We need the neck edge of a close-fitting work vest finished. The vest is a 0.5 mm stretch knit that closes with a zip down the front.

Heights are from the floor, and depths from the hip line. The neckline is 1,430 mm high at the front, 70 mm ahead of the hip line. It climbs to 1,472 mm at the sides, 79 mm out from the middle, and ends at 1,468 mm at the back, 80 mm behind. The neck itself is about 108 mm thick, centred 14 mm behind the hip line. Your piece is sewn along the whole neckline and must leave 4 mm free at the front for the zip.

It carries no load, but it touches a sweating neck all shift, and the head turns and bows above it. We build 20 a year.

The neckline sets the lower edge, so what I choose is the height, the lean and the cloth. I take the vest's own black polyester knit, 0.5 mm thick, because it stretches along with the seam that it is sewn to.

The collar stands 13 mm high. Every point of it leans toward one spot above the neck, 1,590 mm from the floor. That tips it inward by about 28 degrees at front and back and 34 at the sides, so it follows the neck and doesn't flare. At the sides its top is still 72 mm from the middle, 18 mm clear of the neck. It comes closest at the nape: its top is 74 mm behind the hip line there and the neck reaches 68 mm, so only 6 mm is left. The top edge's binding takes 1 mm of each gap, which leaves 17 mm at the sides and just under 5 mm at the nape.

Each end's cloth stops just over 3 mm short of the centre line for the zip. The top edge's binding goes round the end's fold and takes 1 mm of that, so just over 2 mm is left on each side. The piece is laser-cut flat as one curved strip, which takes its stand from the seam. The laser leaves a hard bead of melted polyester on its edges, and a bare top edge would chafe a sweating neck with it. So I bind that edge all the way round with soft fold-over elastic, 16 mm wide and 8 mm once folded, sewn on unstretched so that it doesn't draw the collar in. The elastic is 1 mm thick, so the collar stands 14 mm high with it; the program doesn't draw it. Left bare, the two front ends would carry the same bead at the throat. Each is therefore cut about 8 mm longer, for the fold and its turn-back. Once the elastic is on, the end is turned back by 8 mm on the outside and stitched down: a soft fold then faces the zip, and the 4 mm stay free. The turned-back cloth ends 1 mm above the seam, to clear the zip's upper end.

The part in CadQuery (millimetres):

```python
"""Collar. A low stand collar on the yoke's neckline."""

import math
import cadquery as cq

FRONT = -90
VEST_YOKE = [(1400, 215, -92, 106, 2.6), (1478, 68, -34, 76, 2.2)]
KNIT = 0.5
TRUNK_STEP = 15
ZIP_GAP = 4
NECKLINE = {0: 1430, 20: 1446, 45: 1463, 90: 1472, 180: 1468}
COLLAR_H, COLLAR_APEX = 13, cq.Vector(0, 15, 1590)
ELASTIC_T = 1                                # fold-over elastic 16, which binds the top edge; it is not drawn
TURN_BACK, TURN_RISE = 8, 1                  # each front end's turn-back, and how far its lower edge stays above the seam


def between(rows, z):
    """The section at height z, on the straight line between its neighbours."""
    a, b = next((pair for pair in zip(rows, rows[1:]) if z <= pair[1][0]), rows[-2:])
    return tuple(u + (v - u) * (z - a[0]) / (b[0] - a[0]) for u, v in zip(a, b))


def rim(row, bearing):
    """The point of a section that faces toward the bearing."""
    z, a, y0, y1, n = row
    q, b = n / (n - 1), (y1 - y0) / 2
    c, s = a * math.cos(math.radians(bearing)), b * math.sin(math.radians(bearing))
    reach = (abs(c) ** q + abs(s) ** q) ** (1 / q)
    return cq.Vector(
        math.copysign(a * (abs(c) / reach) ** (q - 1), c),
        (y0 + y1) / 2 + math.copysign(b * (abs(s) / reach) ** (q - 1), s),
        z,
    )


def skin(rows, bearing):
    """The plane that touches the body at that bearing: x runs round it, y up, z outward."""
    p, q = (rim(row, bearing) for row in rows)
    across = cq.Vector(-math.sin(math.radians(bearing)), math.cos(math.radians(bearing)), 0)
    return cq.Plane(p, across, across.cross(q - p))


def flipped(v):
    return cq.Vector(-v.x, v.y, v.z)


def meet(*planes):
    a, b, c = (p.zDir for p in planes)
    u, v, w = (p.zDir.dot(p.origin) for p in planes)
    return (b.cross(c) * u + c.cross(a) * v + a.cross(b) * w) * (1 / a.dot(b.cross(c)))


def level(edge, bearing):
    """An edge's height, from a table by degrees from the front."""
    return between(sorted(edge.items()), abs((bearing - FRONT + 180) % 360 - 180))[1]


def band(rows, bearings, edge, short):
    """Corners of a panel's edge that goes round the body; its ends stop short of the first and last bearing."""
    faces = [skin(rows, b) for b in bearings]
    ends = []
    for k, way in ((0, 1), (-1, -1)):
        foot, head = (rim(row, bearings[k]) for row in rows)
        ends.append(cq.Plane(foot + faces[k].xDir * (way * short), head - foot, (head - foot).cross(faces[k].zDir)))
    cuts = [
        (faces[0], ends[0], bearings[0]),
        *((f, g, (a + b) / 2) for f, g, a, b in zip(faces, faces[1:], bearings, bearings[1:])),
        (faces[-1], ends[1], bearings[-1]),
    ]
    return [meet(f, g, cq.Plane.XY(origin=(0, 0, level(edge, b)))) for f, g, b in cuts]


def steps(first, last, step):
    return [first + k * step for k in range(round((last - first) / step) + 1)]


def pattern(rungs, thickness, ease=12.0):
    """Rounds each rung into a fold as soft as its neighbours allow, and follows the cloth's two edges through the folds."""
    normals = [(b - a + d - c).cross(c + d - a - b).normalized() for (a, b), (c, d) in zip(rungs, rungs[1:])]
    runs = [[(*rungs[0], normals[0])]]
    for k in range(1, len(rungs) - 1):
        (left, right), before, after = rungs[k], normals[k - 1], normals[k]
        axis = (right - left).normalized()
        angle = math.atan2(before.cross(after).dot(axis), before.dot(after))
        edges = [[rungs[k + way][s] - rungs[k][s] for s in (0, 1)] for way in (-1, 1)]
        room = min((axis.cross(e).Length - 1.1 * thickness) / 2 for pair in edges for e in pair)
        setback = min(room, ease, 400 * math.tan(abs(angle) / 2))
        radius = setback / math.tan(abs(angle) / 2)
        inward = math.copysign(radius, angle)
        centre = left - before.cross(axis) * setback + before * inward
        drift = [[axis.dot(e) * setback / axis.cross(e).Length for e in pair] for pair in edges]
        bend = []
        for f in (0, 0.25, 0.5, 0.75, 1):
            normal = before * math.cos(f * angle) + axis.cross(before) * math.sin(f * angle)
            sides = (
                centre - normal * inward
                + axis * (s * (right - left).Length + drift[0][s] * (1 - f) ** 2 + drift[1][s] * f * f)
                for s in (0, 1)
            )
            bend.append((*sides, normal))
        runs[-1].append(bend[0])
        runs += [bend, [bend[-1]]]
    runs[-1].append((*rungs[-1], normals[-1]))
    return runs


def corners(left, right, n, thickness):
    """The cloth's section at one row."""
    half = n * (thickness / 2)
    return [left - half, right - half, right + half, left + half]


def polygon_face(points):
    return cq.Face.makeFromWires(cq.Wire.makePolygon(points, close=True))


def draped(runs, thickness):
    """The solid of a pattern: flats and rolled folds of one thickness."""
    faces = [polygon_face(corners(*row, thickness)) for row in (runs[0][0], runs[-1][-1])]
    for run in runs:
        rails = list(zip(*(corners(*row, thickness) for row in run)))
        if len(run) == 2:
            faces += [polygon_face([*a, *b[::-1]]) for a, b in zip(rails, rails[1:] + rails[:1])]
        else:
            rails = [cq.Edge.makeSpline(list(r), parameters=[float(i) for i in range(len(r))]) for r in rails]
            faces += [cq.Face.makeRuledSurface(a, b) for a, b in zip(rails, rails[1:] + rails[:1])]
    return cq.Solid.makeSolid(cq.Shell.makeShell(faces))


def turned_back(rungs):
    """Rungs of the first end, folded back on the outside with two layers of the elastic between; the fold leaves room for the layer round it, clear of the zip."""
    fold, end = (
        tuple(p + (q - p).normalized() * by for p, q in zip(*rungs[:2]))
        for by in (KNIT + ELASTIC_T, KNIT + ELASTIC_T + TURN_BACK)
    )
    up = (fold[0] - fold[1]).normalized()
    out = (end[1] - fold[1]).cross(up).normalized() * (KNIT + 2 * ELASTIC_T)
    return [*((head + out, foot + out + up * TURN_RISE) for head, foot in (end, fold)), fold]


neckline = band(VEST_YOKE, steps(FRONT, FRONT + 360, TRUNK_STEP), NECKLINE, short=ZIP_GAP / 2)
rungs = [(p + (COLLAR_APEX - p).normalized() * COLLAR_H, p) for p in neckline]
left_end = turned_back(rungs)
rungs = [*left_end, *rungs[1:-1], *(tuple(flipped(p) for p in rung) for rung in left_end[::-1])]

result = cq.Workplane(obj=draped(pattern(rungs, KNIT), KNIT))
```
